The ball end of a skateboard's steering arm needs a seat in the aluminium base. Measure from the centre of the socket's mouth, along the socket.

1. The socket is 17 mm across and 10 mm deep, with a 140° drill point below and a 0.5 mm chamfer at the mouth.
2. The aluminium ball is 11.2 mm across, and its centre lies 5 mm below the mouth.
3. The stem above the ball is 11.5 mm across at the mouth and widens by 4° a side. It turns, and tilts by up to 15°.
4. The ball presses inwards with 770 N, and sideways with up to 600 N.
5. The two castings must never touch, with no grease, in wet and grit.
6. The part is pushed in at assembly and must stay put until the arm is fitted.
7. We need 200,000 a year.

A tough, slightly springy plastic keeps the castings apart and needs no grease, so the cup is injection moulded in TPU. The ball's inward load is spread over about 100 mm², or 8 MPa. The wall is 2.9 mm thick beside the ball and 1.7 mm below it, and the socket backs it. Wear and the sideways load need a test.

The seat's radius is 0.05 mm larger than the ball's. Above the ball the mouth flares by 20°, because the stem's 15° tilt and 4° taper add up to 19°.

Outside, the body tapers by 0.6° so that it leaves the mould. Six ribs stand 0.3 mm proud at the rim and fade towards the bottom, so the cup starts easily and then grips. Its lower end follows the drill point but stops in a 4 mm flat, which takes the gate and keeps its stub off the socket's tip.

The model, in CadQuery:

```python
"""Pivot cup."""

from math import cos, radians, sin, tan
import cadquery as cq

EDGE_R = 1.5
SMALL_R = 0.8
SOCKET_D = 17
SOCKET_DEPTH = 10
DRILL_POINT = 140
CUP_FLAT, CUP_RIBS, CUP_CRUSH = 4, 6, 0.3  # the pivot cup's flat tip and crush ribs
CUP_FLARE = 20  # its mouth opens above the ball, and clears the stem's tilt at full steer
CUP_RIM = 0.4
BALL_D = 11.2
BALL_DEPTH = 5
SOCKET_TIP = SOCKET_DEPTH + SOCKET_D / 2 / tan(radians(DRILL_POINT / 2))


def slope(angle):
    return tan(radians(angle))


r = SOCKET_D / 2 + SOCKET_DEPTH * slope(0.6)
floor = CUP_FLAT / 2 / slope(DRILL_POINT / 2) - SOCKET_TIP  # a flat at the tip takes the gate
cup = (
    cq.Workplane("XZ")
    .polyline([(0, CUP_RIM), (r, CUP_RIM), (SOCKET_D / 2, -SOCKET_DEPTH), (CUP_FLAT / 2, floor), (0, floor)])
    .close()
    .revolve(360, (0, 0, 0), (0, 1, 0))
    .edges("%CIRCLE")
    .filter(lambda e: abs(e.Center().z + SOCKET_DEPTH) < 0.01)
    .fillet(EDGE_R)
)

# ribs that grip the socket
rib_length = SOCKET_DEPTH - EDGE_R
rib = cq.Solid.makeCone(SMALL_R - CUP_CRUSH, SMALL_R, rib_length, pnt=cq.Vector(0, 0, -rib_length))
ribs = (
    cq.Workplane("XY", origin=(0, 0, CUP_RIM))
    .polarArray(r + CUP_CRUSH - SMALL_R, 0, 360, CUP_RIBS)
    .eachpoint(lambda loc: rib.moved(loc), useLocalCoordinates=True)
)
cup = cup.union(ribs)


# the ball's seat and the flared mouth
def seat(angle):
    """The point of the seat's arc at an angle."""
    radius = BALL_D / 2 + 0.05
    return radius * cos(radians(angle)), -BALL_DEPTH + radius * sin(radians(angle))


seat_x, seat_z = seat(-2)
mouth = seat_x + (CUP_RIM - seat_z) * slope(CUP_FLARE)
socket = (
    cq.Workplane("XZ")
    .moveTo(0, -BALL_DEPTH - BALL_D / 2 - 0.05)
    .threePointArc(seat(-46), (seat_x, seat_z))
    .lineTo(mouth, CUP_RIM)
    .lineTo(0, CUP_RIM)
    .close()
    .revolve(360, (0, 0, 0), (0, 1, 0))
)

result = cup.cut(socket)
```
